A drone's propeller hangs its whole lift, 120 N at peak, on this part, which turns at up to 3,100 rpm in two bearings of 12 mm bore and 8 mm width. Count heights from the underside of the lower bearing: the upper one begins at 20 mm. The rotor's cast bell has a bore of 13.97 mm from 29.5 to 38 mm. On the bell lies a 3 mm propeller plate with a 17.2 mm hole, which this part should centre; the plate is screwed to the bell, so no driving torque comes this way. The motor runs wet, and there is at most 4.5 mm of room below the lower bearing. Yearly need: 40,000.

Lift has to go from the bell into the bearings without relying on a press fit. I therefore give the shaft a 17 mm head above the bell, which the bell pushes upward. At the bottom a standard circlip in an 11.5 mm groove pushes the lower bearing's inner ring up. The groove's shoulder has 9.2 mm² of area, so 120 N makes 13 MPa.

The bearing part is 12 mm thick. Above it the shaft steps to 14 mm, which stops the upper bearing and gives a press fit of 0.03 mm in the bell. The head is 2.5 mm high, so it centres the 3 mm plate without standing above it.

It is turned from 303 stainless bar, which machines freely and suits a wet motor. The seats are ground in one setting, so that bearings and bell run true to each other.

The part in OpenSCAD (millimetres):

```openscad
// Motor shaft. The lift goes from the bell into its head, and through the circlip into the lower bearing.
// The underside of the lower bearing is at z = 21, so every z here is 21 more than the height in the brief.

$fn = 96;

HUB_TOP = 49;
BEARING_Z = [21, 41];
SHAFT_D = 12;
SHAFT_Z = 18;
BELL_SEAT = 14;
SHAFT_HEAD = 17;
SHAFT_TOP = 61.5;
GROOVE_D = 11.5;
PROP_Z = 59;

// Revolves a profile of [radius, z] corners about z.
module turned(profile) {
    rotate_extrude() polygon(profile);
}

module ring(bore, d, z0, z1) {
    turned([[bore / 2, z0], [d / 2, z0], [d / 2, z1], [bore / 2, z1]]);
}

module shaft() {
    r = SHAFT_D / 2;
    seat = BELL_SEAT / 2;
    head = SHAFT_HEAD / 2;
    groove = BEARING_Z[0];

    difference() {
        turned([
            [0, SHAFT_Z], [r - 0.5, SHAFT_Z], [r, SHAFT_Z + 0.5], [r, HUB_TOP],
            [seat - 0.2, HUB_TOP], [seat, HUB_TOP + 0.4], [seat, PROP_Z],
            [head, PROP_Z], [head, SHAFT_TOP - 0.5], [head - 0.5, SHAFT_TOP], [0, SHAFT_TOP]
        ]);
        ring(GROOVE_D, 14, groove - 1.1, groove);  // DIN 471, 12 x 1
    }
}

shaft();
```
